Two of these carry the tilting tool of a take-out robot between them, one on each side of its hub; 300 are needed a year. From the pivot's axis, a head plate lies 59 mm above, with holes for M5 screws at x -3 and 23. The pivot runs in a flanged bush, 12 mm outside and 10 mm inside. The tool plate, which at first stands upright and reaches 30 mm above and below the axis, turns through 90 degrees, and its back stops 22 mm from the axis, first in front, at x -22, and then below. Both end angles must be adjustable. A 6 mm pin at x 13, 17 mm up, is pressed into the linkage after assembly. An air cylinder turns the tool with 9.5 N m and 630 N; the load is 5 kg at up to 14 m/s² of lift.

Each cheek is a bearing arm and an end stop at once. I mill it from 10 mm 6061, with a reamed hole for the bush. Cylinder and load press the pivot with about 630 + 5 x 23.8 = 750 N, half on each side. That is 375 N on a 10 mm bore, a light load for the bush.

The front and lower edges lie 13 mm from the axis. Each has an M5 thread 24 mm off the axis for a stop screw with lock nut, whose head meets the tool plate. With the full torque on both cheeks, one screw takes 9.5/0.024/2 = 198 N.

A 7 mm hole lets the linkage pin pass. All edge threads lie in mid-thickness and the bush hole has a lead-in on both faces, so one piece fits either side.

The model, in CadQuery:

```python
"""Wrist cheek. About the pivot, with y up."""

import math
import cadquery as cq

ARM_FACE = 34  # face of the arm that the wrist hangs from, in x; measured on the robot, not from the pivot
MAIN_ARM_W, MAIN_ARM_Z = 40, (-262, 1086)
CYLINDER_L = 100
CYLINDER_STROKE = 30
WRIST_X = 41
WRIST_Z = -436
TOOL_FACE = 30
TOOL_T = 8
HEAD_T = 15
CHEEK_T = 10
CHEEK_R = 13
LINK_L = 32
BUSH_D = 12
LINK_PIN = 6
WRIST_STOP_AT = 24
PITCH = {3: 0.5, 4: 0.7, 5: 0.8, 6: 1, 8: 1.25}
LEAD_IN = 0.5

MAIN_MID_X = ARM_FACE + MAIN_ARM_W / 2


def blind_thread(m, length, grip):
    """What tap and drill take out for a screw, from the origin down along y."""
    depth = math.ceil(length - grip + 1.5 * PITCH[m])
    core, drilled = (m - PITCH[m]) / 2, depth + math.ceil(2 * PITCH[m])
    tip = drilled + core * math.tan(math.radians(31))
    return (
        cq.Workplane("XY")
        .polyline([(0, 0), (m / 2, 0), (m / 2, -depth), (core, -depth), (core, -drilled), (0, -tip)])
        .close()
        .revolve(360, (0, 0, 0), (0, 1, 0))
    )


CYLINDER_BOTTOM = MAIN_ARM_Z[0] - CYLINDER_L
HEAD_BOTTOM = CYLINDER_BOTTOM - HEAD_T
CRANK = (WRIST_X + CYLINDER_STROKE / 2, WRIST_Z - CYLINDER_STROKE / 2)
CLEVIS_Z = CRANK[1] + math.sqrt(LINK_L**2 - (CRANK[0] - MAIN_MID_X) ** 2)
STOP_GAP = TOOL_FACE - TOOL_T - CHEEK_R

top, back = HEAD_BOTTOM - WRIST_Z, ARM_FACE + MAIN_ARM_W - WRIST_X

cheek = (
    cq.Workplane("XY")
    .polyline([(-CHEEK_R, top), (-CHEEK_R, -CHEEK_R), (back, -CHEEK_R), (back, top)])
    .close()
    .extrude(CHEEK_T / 2, both=True)
    .edges("|Z and <X and <Y")
    .fillet(CHEEK_R - 1)
    .edges("|Z and >X and <Y")
    .fillet(3)
)

# A reamed hole with a lead-in at both ends
for side in (">Z", "<Z"):
    cheek = cheek.faces(side).workplane(origin=(0, 0, 0)).cskHole(BUSH_D, BUSH_D + 2 * LEAD_IN, 90)

# the clevis pin is pressed in through it
clevis_hole = (
    cq.Workplane("XY")
    .center(MAIN_MID_X - WRIST_X, CLEVIS_Z - WRIST_Z)
    .circle((LINK_PIN + 1) / 2)
    .extrude(CHEEK_T, both=True)
)
cheek = cheek.cut(clevis_hole)

cheek_thread = blind_thread(5, 20, 9)
for x in (-3, 23):
    cheek = cheek.cut(cheek_thread.translate((x, top, 0)))

# their heads set the tool's two angles
stop_thread = blind_thread(5, 16, STOP_GAP - 5)
for angle, place in ((90, (-CHEEK_R, WRIST_STOP_AT, 0)), (180, (WRIST_STOP_AT, -CHEEK_R, 0))):
    cheek = cheek.cut(stop_thread.rotate((0, 0, 0), (0, 0, 1), angle).translate(place))

result = cheek
```
